The rotating head of a bench light tracker is built up on this part. A brass hub drives it from the axis with 0.12 N m at most; the hub's flange is 12 mm across and 3 mm long, and should end level with both faces. On top lies a base sheet, 30 mm wide, whose round nose reaches 29.5 mm in front of the axis, and behind that a 3 mm upright plate stands from 12 to 15 mm back. A 3 mm thick fin sends a tab down into it, from 9 to 21 mm in front of the axis, and part of that tab passes right through as a stop finger. Three fixed legs, 0.8 mm below, reach out to 29.6 mm. It may carry a 20 g card, must stay within an 80 mm circle, and 100 a year are made.

The hub's 3 mm flange sets the thickness, so this is 3 mm plywood, laser-cut. At 60 mm across, the disc supports the base sheet right to its nose and covers the tops of the legs, so a card laid on it cannot catch on them.

The centre hole is 12.25 mm, which leaves room for epoxy round the flange. At stall the joint carries 0.12/0.006 = 20 N, little for its length round the hub.

The fin's slot is 3.25 × 12.25 mm, centred 15 mm in front of the axis. It goes right through, since the stop finger must come out below. Between slot and hub hole 2.75 mm of wood remains; the base sheet glued on top backs it up.

The model, in CadQuery:

```python
"""Disc."""

import cadquery as cq

PLY = 3
PLAY = 0.25  # of a tab in its slot, taken up by the glue
SLOT = PLY + PLAY
HUB_D = 12
DISC_D = 60
FIN_KEY_Y = -15
FIN_KEY_L = 12

result = (
    cq.Workplane("XY")
    .circle(DISC_D / 2)
    .circle((HUB_D + PLAY) / 2)  # the hub is set in it with epoxy
    .moveTo(0, FIN_KEY_Y)
    .rect(SLOT, FIN_KEY_L + PLAY)
    .extrude(PLY)
)
```
